A thrust roller bearing, 28 mm in outside diameter, 15 mm in bore and 9 mm high, sits under the head of a jack's lifting screw and must be kept central and free of grit. The head is 24 mm across and the shank 14 mm. The bearing's rim next to the head has a 0.6 mm chamfer. Measured from the underside of the head, bearing and part together may take up 9.5 mm; next comes a seat, also 28 mm in diameter, and at 12.1 mm the crest of a 25 mm cross pin. Arm walls leave a gap 37 mm wide around all this. The part turns with the screw while the seat stands still, and up to 19.2 kN passes through it. It is greased once and stored damp. Make 100,000 a year, as cheaply as possible.

Only 0.5 mm is left between head and bearing, which points to a cup drawn from 0.5 mm sheet. DC01 draws this shallow shape in one stroke, and the corner has an inside radius of 1 mm, twice the thickness. The bearing's chamfer lets it sit down in that corner to within 0.01 mm of the floor.

The floor has a 14.5 mm hole that centres the cup on the shank. The wall is 28.5 mm inside, 0.25 mm clear of the bearing all round. The hole has as much play on the shank, so the bearing stays within 0.5 mm of the screw's axis, near enough for a jack turned by hand. The floor is simply clamped: 19,200 N over the 276 mm² between the head's rim and the bearing's bore is 70 MPa.

The cup is 11.5 mm high. Its wall covers the whole bearing and laps 2 mm over the seat, so grit has to find its way through a narrow gap. It ends 0.6 mm short of the cross pin. At 29.5 mm outside it turns freely between the arm walls. It is blackened, and grease does the rest.

The part in OpenSCAD (millimetres):

```openscad
// Bearing cup.

$fn = 96;

shank_hole = 14.5;  // clears the 14 mm shank
cup_d = 29.5;
cup_h = 11.5;
cup_t = 0.5;
cup_r = 1;  // inside corner radius

// Points of an arc about c, from angle a0 to a1
function arc(c, r, a0, a1, n = 24) =
    [for (i = [0:n]) let (a = a0 + (a1 - a0) * i / n)
        c + r * [cos(a), sin(a)]];

module cup_profile() {
    corner = [cup_d / 2 - cup_t - cup_r, cup_t + cup_r];

    polygon(concat(
        [[shank_hole / 2, 0]],
        arc(corner, cup_r + cup_t, -90, 0),
        [[cup_d / 2, cup_h], [cup_d / 2 - cup_t, cup_h]],
        arc(corner, cup_r, 0, -90),
        [[shank_hole / 2, cup_t]]
    ));
}

rotate_extrude()
    cup_profile();
```
